A threaded collar locks the folding arm of a small aircraft. When the user unscrews it, something must end its travel before it runs off along the arm.

- The part sits on a plain aluminium sleeve, 33 mm outside, and must slide on from the sleeve's free end after the collar.
- The collar must stop 8 mm before that end. Its end face is flat between 35.2 and 41 mm diameter.
- A carbon tube, 30 mm outside with a 1 mm wall, sits inside the sleeve. Sleeve and tube have one radial hole for an M3 screw, 4 mm from the sleeve's end. The same screw must keep the tube from turning.
- Load: the collar run against it by hand, many times a day.
- Outdoors, with crop spray; 600 needed a year.

A separate ring lets the collar go on first and come off for repair. Both then leave along the carbon tube, once the motor pod is off its end; on the two front arms a hose guide bonded to the tube must be cut away as well. The ring is turned from 6061 tube, with one cross hole, and anodised against the spray.

The length is 8 mm, so the ring ends flush with the sleeve and its inner face stands where the collar must stop. At 39 mm outside it covers almost 2 mm of the collar's flat end all round, yet stays inside that end's edge. The bore of 33.1 mm slides over the sleeve.

That leaves a wall of 2.95 mm, enough for about six turns of M3 thread. The thread is cut in this ring because the sleeve and tube behind it are thinner. One screw then holds the ring and passes through both holes to key the tube. The hole is in the middle of the length, 4 mm from each face. The outer end has chamfers outside and in; the stop face stays square.

The part in CadQuery (millimetres):

```python
"""Stop ring; x runs along the sleeve, from the stop face at 0 to the sleeve's free end."""

import cadquery as cq

BOND = 0.1  # play of the ring on the sleeve
EDGE = 0.5  # chamfer at the bore's outer end
M3 = 3
FORK_SHOULDER = 24
TONGUE_L = 61
SLEEVE_D = 33
COLLAR_L = 44
COLLAR_TRAVEL = 33
COLLAR_STOP = COLLAR_L - FORK_SHOULDER + COLLAR_TRAVEL
STOP_D, STOP_BORE, STOP_L = 39, SLEEVE_D + BOND, TONGUE_L - COLLAR_STOP  # a ring ends the collar's travel; its screw also keys the tube

# (place along the axis, radius)
STOP_OUTSIDE = [(STOP_L, STOP_D / 2 - 1), (STOP_L - 1, STOP_D / 2), (0, STOP_D / 2)]
STOP_INSIDE = [(0, STOP_BORE / 2), (STOP_L - EDGE, STOP_BORE / 2), (STOP_L, STOP_BORE / 2 + EDGE)]

stop = (
    cq.Workplane("XZ")
    .polyline(STOP_INSIDE + STOP_OUTSIDE)
    .close()
    .revolve(360, (0, 0, 0), (1, 0, 0))
)

# screw hole, through the +y side only
screw = cq.Workplane("XZ", origin=(STOP_L / 2, 0, 0)).circle(M3 / 2).extrude(-STOP_D)

result = stop.cut(screw)
```
